A welding robot carries its wire spool behind its shoulder, on a holder bolted to the turret's left side. Design the holder.

Datum: the middle of the turret's pad, x forward, z up. The pad is upright, 46 wide and 65 high, with M10 threads at (11.5, 16.4) and (−11.5, −16.4).

The spool's spindle stands on the holder's left face at (−90, 195.5). It has three M6 threads on a 36 mm circle, one straight above the axis, and its screws come from behind. A full spool weighs 15 kg and its middle is 57 mm off that face.

A wire guide's foot sits on the same face, held by M5 screws at (−255, 274) and (−291, 249) that come from the left.

The turret swings at 119 deg/s about an upright axis, 15 mm behind the datum and 128 to its right, and stops hard, so allow three times the weight. Weld-shop air. 300 a year.

Spindle, guide and pad all share one upright plane, so a single flat plate does the job: 8 mm S235, cut by laser and powder-coated. A welded bracket would add work and no function.

The spool hangs beside the plate and bends it. With the spindle that is 15.4 × 9.81 × 0.061 = 9.2 N m about the plate's middle. The foot is 66 mm wide, 55 at the upper screw hole, so W = 55 × 8² / 6 = 587 mm³ and the stress is 16 MPa. Three times the weight would give 47 if it acted downward, but the turret's stop throws the spool level, square to the line from the turret's axis. The spool's middle lies 193 mm to the left of that axis and 75 behind it, so of 3 × 15.4 × 9.81 = 453 N, 422 act along the plate and 164 square to it, 179 mm above the upper screw. The 164 N bend the plate by 29 N m, or 50 MPa, and 66 with the weight's own 16. The 422 N bend it on edge by 76 N m, where W = 8 × 55² / 6 = 4,033 mm³: another 19 MPa. The spool also stands 61 mm off the plate's middle and 90 behind the pad's, which adds a twist of 422 × 0.061 + 164 × 0.09 = 41 N m and 38 MPa of shear. Together that is √(85² + 3 × 38²) = 108 MPa against a yield of 235, so the plate holds by a factor of 2.2.

From the foot the outline climbs to the spindle and runs on rearward to the guide, with large radii at its bends. The thickness also gives the guide's M5 screws 8 mm of thread, so they need no nuts. The spindle's holes are plain, 6.6 mm.

CAD program (FreeCAD, mm):

```python
"""Spool arm. x points forward, y to the left and z up; the middle of the turret's pad lies at (15, 128, 244.5)."""

import math
import FreeCAD as App
import Part
from FreeCAD import Vector

CLEARANCE = {3: 3.4, 4: 4.5, 5: 5.5, 6: 6.6, 8: 9, 10: 11, 14: 15.5}


def polar(r, angle, centre=(0, 0)):
    return centre[0] + r * math.cos(math.radians(angle)), centre[1] + r * math.sin(math.radians(angle))


def bolt_circle(d, count, start=0, centre=(0, 0)):
    return tuple(polar(d / 2, start + k * 360 / count, centre) for k in range(count))


def strokes(corners, level):
    """The outline as lines (start, end) and arcs (start, middle, end)."""
    points = [Vector(x, level, z) for x, z, r in corners]
    arcs = []
    for k, p in enumerate(points):
        r = corners[k][2]
        a = (p - points[k - 1]).normalize()
        b = (points[(k + 1) % len(points)] - p).normalize()
        turn = a.getAngle(b)
        reach = r * math.tan(turn / 2)
        middle = p + (b - a).normalize() * (r / math.cos(turn / 2) - r)
        arcs.append((p - a * reach, middle, p + b * reach))
    out = []
    for this, following in zip(arcs, arcs[1:] + arcs[:1]):
        out += [this, (this[2], following[0])]
    return out


def outline_face(corners, level):
    return Part.Face(Part.Wire([Part.LineSegment(*s).toShape() if len(s) == 2 else Part.Arc(*s).toShape()
                                for s in strokes(corners, level)]))


SPOOL_FACE = 128
THICKNESS = 8
SPOOL_BOLTS = bolt_circle(40, 2, 55, (15, 244.5))
SPOOL_AXIS = (-75, 440)  # for a 300 mm wire spool
SPOOL_HUB_BOLTS = bolt_circle(36, 3, 90, SPOOL_AXIS)
WIRE_GUIDE = App.Placement(Vector(-258, SPOOL_FACE + THICKNESS, 506),
                           App.Rotation(Vector(1, 0, 0), -90) * App.Rotation(Vector(0, 0, 1), -125))
GUIDE_BOLTS = [(v.x, v.z) for v in (WIRE_GUIDE.multVec(Vector(0, y, 0)) for y in (-22, 22))]
SPOOL_ARM = [(-20, 210, 5), (46, 210, 5), (46, 370, 60), (-45, 500, 60), (-254, 550, 4), (-304, 481, 4), (-150, 444, 15), (-112, 372, 40), (-20, 345, 25)]

plate = outline_face(SPOOL_ARM, SPOOL_FACE).extrude(Vector(0, THICKNESS, 0))

# Holes through the plate: diameter, points; the wire guide's are tapped M5
holes = [(CLEARANCE[10], SPOOL_BOLTS), (CLEARANCE[6], SPOOL_HUB_BOLTS), (5, GUIDE_BOLTS)]
tools = [Part.makeCylinder(d / 2, THICKNESS + 2, Vector(x, SPOOL_FACE - 1, z), Vector(0, 1, 0))
         for d, points in holes for x, z in points]

result = plate.cut(tools)
Part.show(result)
```
